- One layer of the stationary core in a brushless motor with magnets turning round it. It leads the magnets' flux through twelve coils.
- Centre: an aluminium tube of 17.96 mm, with a 1.5 mm key pin whose axis lies 9 mm from the centre, at 180 degrees.
- Outside: fourteen magnets on a 41 mm bore, running at up to 7,200 rpm, so the flux alternates at 840 Hz.
- Each tooth takes 11 turns of 0.9 mm wire, put in from outside by hand. A 0.2 mm insulating skin covers the slot walls.
- Each tooth must carry about 0.16 mWb over a 30 mm stack.
- The winding runs at about 105 °C.
- 385,000 a year.

At 840 Hz solid iron would overheat from eddy currents, so the core is a stack of thin insulated sheets. M270-35A at 0.35 mm keeps the number of strokes moderate, and 385,000 pieces a year carry a stamping tool.

The outside is 40 mm, which leaves a 0.5 mm air gap. Teeth are 3 mm wide: 0.16 mWb through 3 × 30 mm is about 1.8 T, near the steel's useful limit. A tooth's flux splits two ways behind it, so the yoke needs at least 1.5 mm; the round slot bottoms leave 1.7 mm.

Shoes at the tips gather flux. The openings between them are 2 mm, or 1.6 mm once coated, so the 0.9 mm wire still passes. The notch for the key pin sits behind a tooth, where the yoke is thickest, not behind a slot.

The part in FreeCAD (millimetres):

```python
"""Lamination."""

import math

import FreeCAD as App
import Part
from FreeCAD import Vector

TEETH = 12
CORE_D = 40
CORE_BORE = 18
SHEET_T = 0.35
TOOTH_WIDTH, SLOT_ROOT_R = 3, 1.7  # the slots' round bottoms leave a yoke of 1.7
SHOE_R, SHOE_SLOPE = 18.4, 25  # along the tooth to its shoe; degrees by which the shoe's underside leans from square across the slot
OPENING = 2
SLOT_CORNER_R = 0.5
NOTCH_D = 1.6  # for the key pin
TOOTH_ANGLE = 360 / TEETH
SLOT_APEX = TOOTH_WIDTH / 2 / math.sin(math.pi / TEETH)


def sin(degrees):
    return math.sin(math.radians(degrees))


def cos(degrees):
    return math.cos(math.radians(degrees))


def tan(degrees):
    return math.tan(math.radians(degrees))


def on_flank(along):
    """A place on the flank of a tooth, seen from the slot beside it, which lies along x."""
    half = TOOTH_ANGLE / 2
    return along * cos(half) + TOOTH_WIDTH / 2 * sin(half), along * sin(half) - TOOTH_WIDTH / 2 * cos(half)


def slot_corners():
    """Round a winding slot from where its flanks would meet, each corner with its radius."""
    shoe, outside = on_flank(SHOE_R), CORE_D / 2 + SHEET_T
    half = OPENING / 2
    side = [(*shoe, SLOT_CORNER_R), (shoe[0] + (shoe[1] - half) * tan(SHOE_SLOPE), half, 0), (outside, half, 0)]
    return [(SLOT_APEX, 0, SLOT_ROOT_R), *[(x, -y, r) for x, y, r in side], *side[::-1]]


def slot_angles():
    return [(k + 0.5) * TOOTH_ANGLE for k in range(TEETH)]


def winding_slot():
    points = [Vector(x, y, 0) for x, y, r in slot_corners()]
    slot = Part.Face(Part.makePolygon(points + points[:1])).extrude(Vector(0, 0, SHEET_T))
    for x, y, r in slot_corners():
        if r:
            middle = Vector(x, y, SHEET_T / 2)
            slot = slot.makeFillet(r, [e for e in slot.Edges if e.CenterOfMass.distanceToPoint(middle) < 1e-4])
    return slot


origin, axis = Vector(0, 0, 0), Vector(0, 0, 1)

# the cylinders are turned so that their seams fall in a slot and in the notch
core = Part.makeCylinder(CORE_D / 2, SHEET_T).rotated(origin, axis, TOOTH_ANGLE / 2)
bore = Part.makeCylinder(CORE_BORE / 2, SHEET_T).rotated(origin, axis, 180)
notch = Part.makeCylinder(NOTCH_D / 2, SHEET_T, Vector(-CORE_BORE / 2, 0, 0))
slot = winding_slot()
slots = [slot.rotated(origin, axis, angle) for angle in slot_angles()]

result = core.cut([bore, notch, *slots]).removeSplitter()
Part.show(result)
```
